In a rodless air cylinder, a piston drags the carriage along by ring magnets that pull through the wall of this tube, over 100 mm and at up to 350 mm/s. Measured from one end, the shoulders of two end plugs touch it at 0 and 166.3 mm, pressed on with an estimated 70 N, and each plug's 15.95 mm spigot carries an O-ring, 16.6 mm across before it goes in, in a groove that starts 1.75 mm inside the tube. A piston seal for a 16 mm bore, 16.4 mm across when free, and 15.9 mm acetal rings slide inside, while acetal rings of 17.7 mm bore and wiper lips of 17.4 mm free bore slide outside; 3,000 tubes a year must hold 7 bar without leaking, in dry dust at −10 to 60 °C.

Magnetism has to cross this wall, so the tube must be non-magnetic and thin. Ordinary steel would carry the flux round inside the wall. Stainless 304 lets it through, and is harder than aluminium under the sliding rings.

With a 16 mm bore and 17.6 mm outside, the wall is 0.8 mm and the outer rings keep 0.1 mm of play. At 7 bar the hoop stress is 0.7 × 16 / (2 × 0.8) = 7 MPa, so strength doesn't ask for more.

Drawn tube is turned to 166.3 mm, honed inside for the piston seal and ground outside for the wipers.

Each end has a 1 mm long lead-in on both faces. Inside it opens to 16.7 mm, wider than either free seal; outside it narrows to 17.2 mm, smaller than the wiper's lip. Neither seal meets a sharp edge, and the O-rings sit beyond the tapers on the full bore. The end face left is 0.25 mm wide, or 13 mm², and carries the 70 N at about 5 MPa.

The part in build123d (millimetres):

```python
"""Tube."""

from build123d import *

bore, tube_d, stroke = 16, 17.6, 100
seat_deep = 7
carriage_l = 57
collar_l = 3.2
collar_gap = 0.15
tube_mouth, tube_tip, tube_lead = 16.7, 17.2, 1  # lead-ins for the seals inside and the wipers outside
pad_t = 1
span = carriage_l + stroke + 2 * pad_t
tube_l = span + 2 * (seat_deep - collar_l - collar_gap)

end = [(bore / 2, tube_lead), (tube_mouth / 2, 0), (tube_tip / 2, 0), (tube_d / 2, tube_lead)]
with BuildPart() as p:
    with BuildSketch(Plane.XZ):
        Polygon(*end, *[(r, tube_l - z) for r, z in reversed(end)], align=None)
    revolve(axis=Axis.Z)

result = p.part
```
